- Back, sides, top and floor of a column-mounted box for air valves. A 265 × 365 mm door frame closes the front.
- Datum: centre of the back; x right, y up, z outward (mm).
- Column brackets: M8 at x ±80, y ±155.
- Relay: M6 at x −36 and 12, y −65. Manifold: M6 at x −54 and −6, y 55. Tubes above them reach z = 125.
- Right wall: two regulators, M8 at y 84 and −92, z 55.
- Floor: M25 gland at x 106, z 94; 26 mm grommets at x −45, z 95 and x 7, z 88; filter bracket, M8 at x −35 and 65, z 54.
- Left wall: 26 mm grommet at y 130, z 35.
- Grommets suit 1.5 mm sheet.
- Contents and filters: about 4 kg. Indoor use.
- 60 a year.

At 60 a year a drawn box would never repay its tool, so this is one laser-cut blank with four sides folded up. The sheet is 1.5 mm DC01, which suits the grommets, folds cleanly at an inside radius of 1.5 mm and carries 4 kg easily.

The depth is 140 mm, which leaves about 15 mm in front of the tubes. Width and height follow the door frame. The folded sides meet at the corners inner edge to inner edge, about 0.4 mm apart, ready for welding.

Every hole is cut in the flat blank, so the positions cost nothing extra: 9 mm for M8, 6.6 mm for M6, 25.5 mm for the gland and 26 mm for the grommets. Most tubes leave through the floor, where dripping water and dust cannot fall in. It is powder-coated after welding.

The part in build123d (millimetres):

```python
"""Box shell."""

from build123d import *

CLEAR = {4: 4.5, 5: 5.5, 6: 6.6, 8: 9.0, 10: 11.0, 12: 13.5, 16: 17.5}  # ISO 273 medium
BOX = (265, 365, 140)
SHEET = 1.5
SADDLE_Y = 100
SADDLE_BOLT_X, SADDLE_BOLT_UP, SADDLE_SPAN = 80, 30, 250
REGULATOR_Y = (84, -92)
REGULATOR_IN = 55
RELAY_AT = (-12, -65)
MANIFOLD_AT = (-30, 55)
VALVE_HOLES = 48
GLAND_AT, GLAND_D, TUBE_HOLES_AT, GROMMET_HOLE = (106, 94), 25, [(-45, 95), (7, 88)], 26  # across and out from the back wall
SIDE_HOLE_AT = (130, 35)  # up and out, in the left wall
FILTER_X = 15
FILTER_Y = 130
FILTER_FIX = (100, 24)


def aim(point, direction):
    """A place at point whose z axis has that direction."""
    return Plane(origin=point, z_dir=direction).location


def grid(across, along):
    return [(i * across / 2, j * along / 2) for i in (-1, 1) for j in (-1, 1)]


def tray(width, height, deep):
    """Sheet with four sides folded up, at an inside radius of one thickness; each side ends 0.3 short of its neighbours' inner faces."""
    with BuildPart() as part:
        for span, length, plane in ((width, height, Plane.XZ), (height, width, Plane.YZ)):
            with BuildSketch(plane):
                with Locations((0, deep)):
                    RectangleRounded(span, 2 * deep, 2 * SHEET)
                    RectangleRounded(span - 2 * SHEET, 2 * (deep - SHEET), SHEET, mode=Mode.SUBTRACT)
                    Rectangle(span, deep, align=(Align.CENTER, Align.MIN), mode=Mode.SUBTRACT)
            extrude(amount=length / 2 - 2 * SHEET, both=True)
            with BuildSketch(plane):
                with Locations(*[(side * (span - SHEET) / 2, 2 * SHEET) for side in (-1, 1)]):
                    Rectangle(SHEET, deep - 2 * SHEET, align=(Align.CENTER, Align.MIN))
            extrude(amount=length / 2 - SHEET - 0.3, both=True)
    return part.part


BOX_BOLTS = grid(2 * SADDLE_BOLT_X, SADDLE_SPAN + 2 * SADDLE_BOLT_UP)
VALVE_SCREWS = [(x + side * VALVE_HOLES / 2, y) for x, y in (RELAY_AT, MANIFOLD_AT) for side in (-1, 1)]
BOX_GROMMETS = [*[aim((x, -BOX[1] / 2, z), (0, -1, 0)) for x, z in TUBE_HOLES_AT], aim((-BOX[0] / 2, *SIDE_HOLE_AT), (-1, 0, 0))]
FILTER_FIXINGS = [(FILTER_X + side * FILTER_FIX[0] / 2, FILTER_Y - SADDLE_Y + FILTER_FIX[1]) for side in (-1, 1)]

with BuildPart() as part:
    add(tray(*BOX))
    for size, points in ((CLEAR[8], BOX_BOLTS), (CLEAR[6], VALVE_SCREWS)):
        with Locations(*points):
            Hole(size / 2, 2 * SHEET)
    with Locations(*[aim((BOX[0] / 2, y, REGULATOR_IN), (1, 0, 0)) for y in REGULATOR_Y]):
        Hole(CLEAR[8] / 2, 2 * SHEET)
    with Locations(*BOX_GROMMETS):
        Hole(GROMMET_HOLE / 2, 2 * SHEET)
    for size, points in ((GLAND_D + 0.5, [GLAND_AT]), (CLEAR[8], FILTER_FIXINGS)):
        with Locations(*[aim((x, -BOX[1] / 2, z), (0, -1, 0)) for x, z in points]):
            Hole(size / 2, 2 * SHEET)

result = part.part
```
